A transformer's cover is bolted to its tank rim over a rubber gasket, and both are painted, so we can't trust the bolts to earth the cover. This part makes the bond at one M10 cover bolt. There the stack is 6 mm of cover, a 6 mm gap and 6 mm of rim, 18 mm in all. Both edges end flush, 22 mm outward from the bolt's axis. The paint is masked round the bolt on the top of the cover and the underside of the rim, and a 20 mm washer presses on each side. It must carry 18 kA for 2 s, the current when an LV terminal shorts to the cover, and stand outdoors for decades. One per transformer, 600 a year.

The bond has to join two outside faces 18 mm apart, so I fold one strip round the edge and let the bolt clamp both ends. Copper carries the current, and tin keeps the contact faces sound in rain and against steel.

The strip is 50 x 5 mm. In the fold a fault gives 18000 / 250 = 72 A/mm². Beside the 12 mm bolt hole 38 x 5 = 190 mm² remain, at 95 A/mm², which heats the copper by about 110 K in 2 s; that is acceptable. A strip of 20 x 1 mm, as wide as the washers, would keep only 8 mm² there, at 2250 A/mm², which melts the copper in about 0.02 s; the cover could then stay live.

So stiff a strip would rest on paint beside the washer and not press on the steel. I therefore ask the designers of the cover and the rim to mask the paint under the whole of both legs, 50 x 34 mm on each face, inward from the edge. The legs bring the stack to 28 mm, or 43 mm with the washers, spring washer and nut, so I also ask them for an M10 x 50 bolt here.

It is cut flat and bent twice, with an inside radius of 5 mm. The fold stands 6 mm clear of the edges, so the bend radii don't ride on the corners. Both legs run 12 mm past the bolt's axis, to lie under the whole washer. The mouth is bent 0.5 to 1 mm wider than the 18 mm drawn, so that it slides on, and the bolt closes it. The free gasket holds the stack 2 mm wider, so the strap goes on once the other bolts, and a clamp beside it, have drawn the cover down to its 6 mm gap.

The part in CadQuery (millimetres):

```python
"""Bond strap."""

import cadquery as cq

CLEAR = {5: 5.5, 8: 9, 10: 12, 12: 13.5, 16: 17.5, 20: 21}
SQUEEZED = {2: 1.6, 3: 2.4, 4: 3.2, 5: 4, 8: 6, 10: 8}
COVER_SEAL = 8
TANK_W = 486
RIM_Z = 846
RIM_W = 50
RIM_T = 6
STOP_BAR = SQUEEZED[COVER_SEAL]
COVER_W = TANK_W + 2 * (RIM_W - RIM_T)
COVER_T = 6
CEILING_Z = RIM_Z + STOP_BAR
COVER_Z = CEILING_Z + COVER_T
BOLT_PITCH = 106
END_BOLTS = 6
BOLT_Y = BOLT_PITCH * (END_BOLTS - 1) / 2
STRAP_W = 50  # leaves 190 mm2 beside the bolt hole, for 18 kA
STRAP_T = 5
STRAP_EDGE = 12

# Folded round the edges of cover and rim, on the bare seats of one cover bolt
t, edge, low = STRAP_T, COVER_W / 2 - BOLT_Y + 6, RIM_Z - RIM_T - COVER_Z
inside = (
    cq.Workplane("YZ", origin=(0, -STRAP_EDGE, low))
    .rect(STRAP_EDGE + edge, -low, centered=False)
    .extrude(STRAP_W / 2, both=True)
    .edges("|X and >Y")
    .fillet(t)
)
part = (
    cq.Workplane("YZ", origin=(0, -STRAP_EDGE, low - t))
    .rect(STRAP_EDGE + edge + t, 2 * t - low, centered=False)
    .extrude(STRAP_W / 2, both=True)
    .edges("|X and >Y")
    .fillet(2 * t)
    .cut(inside)
    .faces(">Z")
    .workplane(origin=(0, 0, 0))
    .hole(CLEAR[10])
)

result = part
```
